- Joins an air cylinder's piston to a moving tool plate. Datum: front face of the piston's aluminium spear.
- Spear: 1/4-28 thread, tapped 14.5 mm deep; its face is 10.4 mm across.
- Front: a steel hexagon stem, tapped 1/4-28, whose rear face lies 239.3 mm ahead. At most 10 mm of rod may enter.
- Bronze bush between them: bore 9.505 mm. Just ahead of the bush is a nitrile lip seal, open to 8.8 mm, which the front of the rod must pass at assembly without damage.
- Someone must hold the rod while the stem and piston are tightened to 3 N m.
- Loads: 570 N pull; 7.8 kN push when the load lands.
- A million double strokes in oil mist; 1,000 rods a year.

The bush and seal want a hard, smooth surface, so the rod is C45, turned, ground to 9.431 mm, plated with 12 µm of hard chrome and polished. That leaves 0.05 mm of play in the bush.

Landing decides the rear thread. A 1/4-28 stud leaves a shoulder of 32 mm² on the spear, which bears 241 MPa at 7.8 kN, close to what the aluminium stands. A 5/16 in stud would leave 14.5 mm². The front shoulder is smaller, 18.6 mm², but meets steel; its thread must share the worst shock.

At the front, the stud and an 8.4 mm neck pass inside the seal's 8.8 mm lip. A cone of about 15 degrees then spreads it. The neck carries two flats, 6.35 mm apart, for the spanner. Over its whole 262 mm the rod would buckle at about 11 kN with hinged ends.

The part in FreeCAD (millimetres):

```python
"""Piston rod, drawn forward along Z from the tip of its rear stud; the spear's front face, the brief's datum, lies at z = 12.7."""

import FreeCAD as App
import Part
from FreeCAD import Vector

INCH = 25.4
FINE = (6.35, INCH / 28)  # 1/4-28: diameter and pitch
BODY_L = 5.125 * INCH
NOTCH_L = 1.875 * INCH
PLATE_GAP = 1  # to the body when the piston has landed
STEM_L = 7 / 8 * INCH
TUBE_L = 186
HEAD_L = 7 / 8 * INCH
BLOCK_L = 1 / 2 * INCH
ROD_BORE = 3 / 8 * INCH
ROD_BUSH_CLOSE = 0.02
SPIGOT_L = 4
PISTON_L = 17
SPEAR_L = 22
ROD_END = FINE  # leaves the rod a wide shoulder on the spear, which stops the payload when the piston lands
ROD_PLAY, CHROME = 0.05, 0.012  # the play of the plated rod in the pressed bush
ROD_D = ROD_BORE - ROD_BUSH_CLOSE - ROD_PLAY - 2 * CHROME  # as ground
ROD_END_L, ROD_STUD_L = 1 / 2 * INCH, 10
ROD_NECK_D, ROD_NECK_L, ROD_LEAD_L = 8.4, 12, 2  # stud and flats pass inside the rod seal's lip, which a 15 degree cone then spreads
ROD_FLATS, ROD_FLATS_L = 1 / 4 * INCH, 8
RELIEF_W = 2
HEAD_Z = NOTCH_L - HEAD_L
TUBE_Z = HEAD_Z - BLOCK_L - TUBE_L
PISTON_Z = TUBE_Z + SPIGOT_L
PLATE_Z = BODY_L + PLATE_GAP
ROD_Z = PISTON_Z + PISTON_L + SPEAR_L - ROD_END_L
ROD_L = PLATE_Z - STEM_L + ROD_STUD_L - ROD_Z


def half_section(points):
    """The face that is revolved about Z."""
    return Part.Face(Part.makePolygon([Vector(r, 0, z) for r, z in points + points[:1]]))


def relief_d(thread):
    d, pitch = thread
    return round(d - 1.35 * pitch, 1)


def threaded_end(thread, length, shank_d):
    """Half section of a stud from its tip at z = 0, over the relief, to the chamfered shoulder."""
    root, crest = relief_d(thread) / 2, thread[0] / 2
    return [(root, 0), (crest, crest - root), (crest, length - RELIEF_W), (root, length - RELIEF_W), (root, length),
            (shank_d / 2 - 0.2, length), (shank_d / 2, length + 0.2)]


def from_far_end(points, length):
    return [(r, length - z) for r, z in reversed(points)]


ROD_REAR = threaded_end(ROD_END, ROD_END_L, ROD_D)
ROD_NOSE_L = ROD_STUD_L + ROD_NECK_L + ROD_LEAD_L
ROD_FRONT = threaded_end(FINE, ROD_STUD_L, ROD_NECK_D) + [(ROD_NECK_D / 2, ROD_STUD_L + ROD_NECK_L), (ROD_D / 2, ROD_NOSE_L)]
ROD_FLATS_MIDDLE = ROD_L - ROD_STUD_L - ROD_NECK_L / 2

profile = half_section([(0, 0)] + ROD_REAR + from_far_end(ROD_FRONT, ROD_L) + [(0, ROD_L)])
rod = profile.revolve(Vector(0, 0, 0), Vector(0, 0, 1), 360)
for y in (ROD_FLATS / 2, -ROD_FLATS / 2 - ROD_D):
    rod = rod.cut(Part.makeBox(ROD_D, ROD_D, ROD_FLATS_L, Vector(-ROD_D / 2, y, ROD_FLATS_MIDDLE - ROD_FLATS_L / 2)))

result = rod
Part.show(result)
```
